A gear case is bolted to the front of an upright carriage like a shelf. Two stiffeners, one at each side, must keep that corner square.

Datum: the corner between the carriage's front and the case's top; x forward, y up.
- The case has M6 threads at x = 80 and 108. It is 140 mm deep.
- The carriage has clearance holes for M6 screws from behind, at y = 45 and 130. It rises to y = 195.
- Sideways there are 16.8 mm between a motor plate and the head's cover. From x = 65 on, that plate widens and leaves 30 mm above the case. The screws lie 6.3 mm from the cover, 111.5 mm from the middle.
- Jammed taps push or pull the case with 2,100 N, 70 mm in front of the carriage and up to 40 mm off centre. Count on the stiffeners alone.
- A key must reach the case's screws from above before the motor plate goes on.
- 120 a year.

The jam gives 2,100 × 70 = 147 N m. The nearer side takes 151.5 / 223 of it, or 100 N m. If the outer case screw alone held that, it would pull with 100,000 / 108 = 930 N.

The cheek is a gusset of 12 mm 6061-T6, 120 mm long and 150 mm high. It is centred on the screws and stays 0.3 mm clear of the cover. A low toe, 14 mm high, stays under the motor plate and gives the key access from above. At the inner screw hole the toe keeps 5.4 mm of width, and 930 × 28 / (5.4 × 14² / 6) = 148 MPa, about half the yield. An 8 mm radius eases the corner where the toe meets the slope.

The laser cuts the outline. The two seating edges are then milled in one pass, since the cheek can only be as square as they are. Holes and M6 threads follow in a jig. One piece fits both sides.

CAD program (CadQuery, mm):

```python
"""Head cheek. Lies flat: x forward from the carriage, y up from the gear case."""

import cadquery as cq

CHEEK_T, CHEEK_L, CHEEK_H, CHEEK_TOE, CHEEK_DOWN, CHEEK_BACK = 12, 120, 150, (55, 14), (80, 108), (45, 130)
PITCH = {3: 0.5, 4: 0.7, 5: 0.8, 6: 1, 8: 1.25, 10: 1.5, 12: 1.75, 16: 2}
CLEAR = {3: 3.4, 4: 4.5, 5: 5.5, 6: 6.6, 8: 9, 10: 11, 12: 13.5}


def holes(d, depth, spots, plane):
    return cq.Workplane(plane).pushPoints(spots).circle(d / 2).extrude(depth)


def tapped(d, depth, spots, plane):
    """Blind threads, with the tap drill three pitches deeper."""
    pitch = PITCH[d]
    drill = holes(round(d - pitch, 1), depth + 3 * pitch, spots, plane)
    return holes(d, depth, spots, plane).union(drill)


toe_l, toe_h = CHEEK_TOE
part = (
    cq.Workplane("XY", origin=(0, 0, -CHEEK_T / 2))
    .polyline([(0, 0), (CHEEK_L, 0), (CHEEK_L, toe_h), (CHEEK_L - toe_l, toe_h), (22, CHEEK_H), (0, CHEEK_H)])
    .close()
    .extrude(CHEEK_T)
    .edges(cq.selectors.NearestToPointSelector((CHEEK_L - toe_l, toe_h, 0)))
    .fillet(8)
)
part = part.cut(holes(CLEAR[6], toe_h, [(x, 0) for x in CHEEK_DOWN], cq.Plane.named("XZ", (0, toe_h, 0))))
part = part.cut(tapped(6, 12, [(y, 0) for y in CHEEK_BACK], cq.Plane.named("YZ")))

result = part
```
